Design the plate that holds a lifting boom's pivot pin. Two stand on each side of the machine, against both faces of a 50 mm wide rail. The datum is the pin's axis, x forward and y up.

- Pin: 50 mm, held by a 24 × 60 × 6 mm keeper below it, with two M8 screws at (±18, -32).
- Rail: y 38 to 138, ending at x -44.
- Cross tube: butts on the outer plate at x -129 to -49, over the rail's height.
- Stay: 50 mm square, rises forward at 32° between the two plates and ends at (-14, -99).
- Hose clamp: M6 screw at (8, 84).

At worst one pin carries 55 kN. It overhangs inward, so the inner plate is pressed down with 79 kN and the outer lifted with 24 kN. All four should be the same piece: 160 a year, used outdoors.

The inner plate's 79 kN decides the thickness. In 15 mm S355 the bearing stress is 79,000 / (50 × 15) = 105 MPa. The outline is free, so laser cutting suits it.

The upper part lies flat on the rail. It runs back to x -139 and down to y 28, 10 mm past the cross tube and the rail, which leaves room for the welds. Its top is flush with the rail at 138. The foot reaches down to y -133 with 26 mm corners and covers the stay's end, so the stay props the pin from below. In front of the pin 21 mm of plate remains.

The 50 mm bore is reamed in line through all four plates after welding, since the seams would move a finished hole. Each plate has the two M8 keeper holes and the M6 hole, used or not, so there is only one piece to stock. The foot has no hole: no part of the machine would fit one there, and the brief asks for none.

The part in build123d (millimetres):

```python
"""Pivot plate."""

from functools import cache
from math import acos, atan2, cos, hypot, radians, sin
from build123d import *

PLATE = 15
LEAD_IN = 0.5
FORK = (200, 100, 8)
TOP = 680
UNDER = TOP - FORK[1]
PIVOT = (904, 542)
PLATE_CLIP = (8, 84, 30)
LIFT_PIN = 50
PIN_SLOT = 5
KEEPER, KEEPER_HOLES = (24, 60, 6), (-18, 18)
LEVER_LEAN = 22


def holes(d, points):
    with Locations(*points):
        Hole(d / 2)


def lead_in(d, where):
    """Chamfers the mouths of the reamed holes of a diameter, where a test of their centre holds."""
    chamfer(edges().filter_by(GeomType.CIRCLE).filter_by(lambda rim: rim.is_closed and abs(2 * rim.radius - d) < 0.01 and where(rim.arc_center)), LEAD_IN)


def reamed(d, points):
    holes(d, points)
    lead_in(d, lambda centre: min(hypot(centre.X - x, centre.Y - y) for x, y in points) < 0.01)


def outline(*corners):
    """A plate's outline, anticlockwise: (x, y) is a corner, (x, y, r) a boss of that radius which the outline wraps."""
    corners = [(*c, 0)[:3] for c in corners]
    edges = []
    for (x0, y0, r0), (x1, y1, r1) in zip(corners, corners[1:] + corners[:1]):
        out = atan2(y1 - y0, x1 - x0) - acos((r0 - r1) / hypot(x1 - x0, y1 - y0))
        edges.append(((x0 + r0 * cos(out), y0 + r0 * sin(out)), (x1 + r1 * cos(out), y1 + r1 * sin(out))))
    with BuildSketch() as shape:
        with BuildLine():
            for (a, b), (c, _), corner in zip(edges, edges[1:] + edges[:1], corners[1:] + corners[:1]):
                Line(a, b)
                if corner[2]:
                    TangentArc(b, c, tangent=Vector(b) - Vector(a))
        make_face()
    return shape.sketch


def plate(sketch, thickness):
    extrude(sketch, thickness / 2, dir=(0, 0, 1), both=True)


def polar(r, angle, about=(0, 0)):
    return about[0] + r * cos(radians(angle)), about[1] + r * sin(radians(angle))


def keeper_offset(pin):
    return pin / 2 - PIN_SLOT + 0.2 + KEEPER[0] / 2


def keeper_screws(pin, at, heading):
    return [polar(s, heading + 90, polar(keeper_offset(pin), heading, at)) for s in KEEPER_HOLES]


def pin_hole(pin, at, keeper=None):
    """The bore for a pin and, toward the heading given, the two M8 holes of its keeper."""
    reamed(pin, [at])
    if keeper is not None:
        holes(8, keeper_screws(pin, at, keeper))


KEEPER_WAY = {"mast": 270, "lift": 270, "tail": 45, "reach base": 180, "reach eye": 270 + LEVER_LEAN, "luff base": 20, "luff eye": 10, "jib": 330, "tilt": 108, "crank": 75}


@cache
def make_pivot_plate():
    top, under, foot = TOP - PIVOT[1], UNDER - PIVOT[1], -107
    with BuildPart() as p:
        plate(outline((-139, top), (-139, under - 10), (-50, -47), (-24, foot, 26), (20, foot, 26), (46, 58), (0, top)), PLATE)
        pin_hole(LIFT_PIN, (0, 0), KEEPER_WAY["lift"])
        holes(6, [PLATE_CLIP[:2]])
    return p.part


result = make_pivot_plate()
```
